A rescue boat's motor is bolted to the pump at one end only. When the boat is thrown from a quay, the free end would swing down and tilt the shaft's bearings. Design a support for that end, which stops about 1 kN downward.

Heights are from the top of the equipment shelves, widths from the boat's centreline, in mm:
- shelves on both sides, inner edges at 45, each with an M4 insert at 53;
- motor: 56 across, its axis 20 below the shelves;
- a rubber strip 2 thick and 12 wide goes round the motor, to be squeezed by 0.15 on each face;
- girders under the shelves, inner faces at 45;
- hull floor 59 below the shelves;
- 25 of the motor's length bare at its free end.

The support must come out upwards with the motor. Damp, salty air; motor up to 90 °C. 200 a year.

The motor's axis lies below the shelves, so the support is a sling: a ring round the motor that hangs from two feet. A fall presses the feet on to the shelves, and the screws only keep them there.

The bore is 56 + 2 x (2 - 0.3) = 59.4 mm, which squeezes the rubber as asked. The ring's wall is 7.5 mm, so it is 74.4 mm across: it passes between the girders and clears the floor by 1.8 mm.

The part is 18 mm wide. At the neck inside each foot it is about 14 mm high. With 500 N acting 11 mm away, bending gives 5,500 / (18 x 14² / 6) = 9 MPa, low for PA12. A 3 mm fillet eases the corner where foot meets ring.

Printing in nylon powder makes ring and feet in one piece without a tool. The feet are 11 mm high, with plain 4.5 mm holes for M4 screws from above.

The part in build123d (millimetres):

```python
"""Motor bridge."""

import math
from build123d import *

CLEAR = {3: 3.4, 4: 4.5, 5: 5.5, 8: 9}  # holes that screws pass through
SHAFT_Z = 45
PLATE = 5
STRINGER_X = 45
SHELF_Z = 60
MOTOR_D = 56
BRIDGE_X = 53
BRIDGE_W = 18
BRIDGE_H = 18
BRIDGE_T = 7.5
BRIDGE_FOOT = 11
BRIDGE_LEAN = 12
BRIDGE_FILLET = 3
CUSHION_T = 2
CUSHION_PRESS = 0.15
BRIDGE_BORE = MOTOR_D + 2 * (CUSHION_T - 2 * CUSHION_PRESS)

axis_z, reach, rim, side = SHAFT_Z - SHELF_Z - PLATE, BRIDGE_X + 6, BRIDGE_BORE / 2 + BRIDGE_T, STRINGER_X - BRIDGE_FILLET
flank = Vector(rim, 0).rotate(Axis.Z, -BRIDGE_LEAN)
with BuildPart() as bridge:
    with BuildSketch(Plane.XZ) as web:
        half = [(flank.X, axis_z + flank.Y), (side, 0), (reach, 0), (reach, BRIDGE_FOOT), (BRIDGE_X - 5, BRIDGE_FOOT), (BRIDGE_X - 18, BRIDGE_H)]
        Polygon(*half, *((-x, z) for x, z in half[::-1]), align=None)
        fillet([corner for corner in web.vertices() if math.isclose(abs(corner.X), side)], BRIDGE_FILLET)
        with Locations((0, axis_z)):
            Circle(rim)
            Circle(BRIDGE_BORE / 2, mode=Mode.SUBTRACT)
    extrude(amount=BRIDGE_W / 2, both=True)
    with GridLocations(2 * BRIDGE_X, 0, 2, 1):
        Hole(CLEAR[4] / 2)

result = bridge.part
```
